A heavy robot turns about its vertical axis through a hollow reducer, and this part passes the motor's torque to that reducer's input shaft. The motor's hardened pinion has 28 teeth of module 2.5 and 20°, stands 165 mm off the shaft's axis, turns at up to 1,460 rpm and gives 88 N m at peak, in both directions. The shaft ends in a flat shoulder, 150 mm across, which is the datum. It has six M8 threads on a 130 mm circle and a spigot 112 mm across and 6 mm high. The pinion's teeth reach from 6 mm below the datum to 28 mm above it. Cables rise through the shaft's 104 mm bore, which must stay open. The pair runs in grease, and 300 are made a year.

The centre distance settles the teeth: 2 × 165/2.5 − 28 = 104. The peak tooth force is 88/0.035 = 2,500 N. A face 25 mm wide lies wholly within the pinion's teeth and sees about 2,500/(25 × 2.5 × 0.45) = 89 MPa of root bending.

Since the pinion is hard, a soft wheel would wear first. I use 16MnCr5, turned, hobbed, drilled and case-hardened, with the 112 mm bore ground afterwards so that the teeth run true on the spigot. The teeth are cut 0.12 mm thin for backlash.

The upper side is recessed 13 mm deep out to 230 mm. This sinks the 8 mm screw heads, takes off 3.2 kg and leaves a 12 mm web and a 12 mm rim under the teeth. Six M8 at 20 kN hold 6 × 20 × 0.15 × 65 = 1,170 N m by friction, against 327 at peak.

The part in FreeCAD (millimetres):

```python
"""Waist gear."""

import math
import FreeCAD as App
import Part
from FreeCAD import Vector

CLEAR = {3: 3.4, 4: 4.5, 5: 5.5, 6: 6.6, 8: 9, 10: 11, 12: 13.5, 16: 17.5}


def polar(r, angle, z=0):
    return Vector(r * math.cos(math.radians(angle)), r * math.sin(math.radians(angle)), z)


def ring(r, count, first=0, z=0):
    return [polar(r, first + 360 * k / count, z) for k in range(count)]


module, wheel = 2.5, 104
width, web, bore = 25, 12, 112
screw = 8
BACKLASH = 0.12
edge = 0.5


def gear_outline(module, teeth):
    """Involute teeth of 20 degrees, the first one on X."""
    pitch = module * teeth / 2
    base, tip, root = pitch * math.cos(math.radians(20)), pitch + module, pitch - 1.25 * module

    def involute(r):
        a = math.acos(min(base / r, 1))
        return math.degrees(math.tan(a) - a)

    def half(r):
        return 90 / teeth - math.degrees(BACKLASH / 2 / pitch) + involute(pitch) - involute(r)

    flank = [(r, half(r)) for r in (max(base, root), pitch, tip)]
    arcs = []
    for k in range(teeth):
        rising = [polar(r, 360 * k / teeth - a) for r, a in flank]
        falling = [polar(r, 360 * k / teeth + a) for r, a in reversed(flank)]
        arcs += [rising, falling]
    edges = []
    for arc, following in zip(arcs, arcs[1:] + arcs[:1]):
        edges.append(Part.Arc(*arc).toShape())
        edges.append(Part.LineSegment(arc[-1], following[0]).toShape())
    return Part.Wire(edges)


gear = Part.Face(gear_outline(module, wheel)).extrude(Vector(0, 0, width))

# The bore and the recess above the web, with a chamfer on each end
tip = module * (wheel + 2)
r0, r1 = bore / 2, (tip - 14 * module) / 2
inside = Part.makePolygon([
    Vector(0, 0, 0),
    Vector(r0 + edge, 0, 0),
    Vector(r0, 0, edge),
    Vector(r0, 0, web),
    Vector(r1, 0, web),
    Vector(r1, 0, width - edge),
    Vector(r1 + edge, 0, width),
    Vector(0, 0, width),
    Vector(0, 0, 0),
])
gear = gear.cut(Part.Face(inside).revolve(Vector(0, 0, 0), Vector(0, 0, 1), 360))

screws = [Part.makeCylinder(CLEAR[screw] / 2, web + 1, p) for p in ring(65, 6, z=-1)]
gear = gear.cut(screws)

result = gear
Part.show(result)
```
